On an exoskeleton leg, a cuff that holds the patient's limb has to be fixed to a 28 mm aluminium tube, turned to 27.96 mm. Design the piece between them. On the side away from the patient, the tube carries a key 4 mm wide and 25 mm long that stands 1.5 mm proud. On the patient's side, a cuff support bolts to a flat 19 mm from the tube's axis, with four M4 screws at ±14.5 mm across and ±9 mm along the tube. The worst push is 820 N fore and aft, acting 105 mm from the tube's axis, so it tries to twist the piece round the tube. It must come off with a hex key or a hand knob on an M5 thread. Yearly need: 400.

The twist is 820 × 0.105 = 86 N m, too much to trust to the grip of one M5 screw. The key has to carry it, so I put the clamp's slit where the key stands. The 28 mm bore grips the tube once the slit has closed by π × 0.04 = 0.13 mm. A 4.3 mm slit would then leave 0.17 mm of play at the 4 mm key, which is over 1 mm where the push acts. So the slit is 4.1 mm wide: it slides over the key with 0.1 mm to spare, and the screw closes it on the key just before the bore meets the tube. Its tolerance is +0/−0.05 mm, as a wider slit would bring the play back.

At the tube's surface the key sees 86 / 0.014 = 6.1 kN. Its round ends leave 1.5 × 21 mm of straight flank, so that is 195 MPa, which 6061-T6 bears. The body is 34 mm long to cover the key.

The patient's half is square, 38 mm wide, to give the support its flat and keep the M4 holes clear of the bore. The other half is round, with 5 mm of wall that can flex. Its lug reaches 29 mm out, with the pinch screw at 23 mm. It is milled, bored and then slit.

The model, in build123d:

```python
"""Cuff clamp."""

from build123d import *

LEAD_IN = 0.5
CLEARANCE = {3: 3.4, 4: 4.5, 5: 5.5, 6: 6.6, 8: 9, 10: 11}  # ISO 273 medium
LEG_TUBE_D = 28
CUFF_CLAMP_W, CUFF_CLAMP_H, CUFF_LUG, CUFF_PINCH_R = 38, 34, (29, 16), 23
CUFF_SCREWS = [(x, y) for x in (-14.5, 14.5) for y in (-9, 9)]
CUFF_SLIT = 4.1  # +0/-0.05; closes on the tube's 4 mm key


def top(z):
    return Plane.XY.offset(z)


def at_x(x, way=1):
    """A face that looks along x; its coordinates are (way * y, z)."""
    return Plane((x, 0, 0), (0, way, 0), (way, 0, 0))


def at_y(y, way=-1):
    """A face that looks along y; its coordinates are (-way * x, z)."""
    return Plane((0, y, 0), (-way, 0, 0), (0, way, 0))


CENTRE = [(0, 0)]
DOWN = (Align.CENTER, Align.CENTER, Align.MAX)


def holes(face, points, d, depth, mouth=0):
    """Holes from a face into the piece being built; mouth is the width of a 45 degree lead-in or countersink."""
    with Locations(face), Locations(*points):
        Cylinder(d / 2, depth, align=DOWN, mode=Mode.SUBTRACT)
        if mouth:
            Cone(d / 2, d / 2 + mouth, mouth, align=DOWN, mode=Mode.SUBTRACT)


def block(x, y, z, mode=Mode.ADD):
    with Locations((sum(x) / 2, sum(y) / 2, sum(z) / 2)):
        Box(abs(x[1] - x[0]), abs(y[1] - y[0]), abs(z[1] - z[0]), mode=mode)


def span(size):
    return -size / 2, size / 2


def lobe(plane, d, width, end, root_r, end_r=0):
    """A disc with a tongue that runs along y to end, blended at its root."""
    with BuildSketch(plane) as sketch:
        Circle(d / 2)
        with Locations((0, end / 2)):
            Rectangle(width, abs(end))
        fillet([v for v in sketch.vertices() if abs(abs(v.X) - width / 2) < 0.01 and abs(v.Y) < d / 2], root_r)
        if end_r:
            fillet([v for v in sketch.vertices() if abs(v.Y - end) < 0.01], end_r)
    return sketch.sketch


def pinch(reach, width, screws, d, heights, slit):
    """Slits a clamp's lug along y, with a clearance hole in one ear and a thread in the other."""
    block(span(slit), (0, reach), heights, Mode.SUBTRACT)
    holes(at_x(width), screws, d, 2 * width)
    holes(at_x(width), screws, CLEARANCE[d], width)
    holes(at_x(width), screws, 2 * d - 1, width / 2)


half = CUFF_CLAMP_W / 2
with BuildPart() as part:
    extrude(lobe(Plane.XY, CUFF_CLAMP_W, CUFF_LUG[1], -CUFF_LUG[0], 7, 2), CUFF_CLAMP_H / 2, both=True)
    block(span(CUFF_CLAMP_W), (0, half), span(CUFF_CLAMP_H))
    holes(top(CUFF_CLAMP_H / 2), CENTRE, LEG_TUBE_D, CUFF_CLAMP_H, LEAD_IN)
    holes(at_y(half, 1), CUFF_SCREWS, 4, 9)
    pinch(-CUFF_LUG[0], CUFF_LUG[1], [(-CUFF_PINCH_R, 0)], 5, span(CUFF_CLAMP_H), CUFF_SLIT)

result = part.part
```
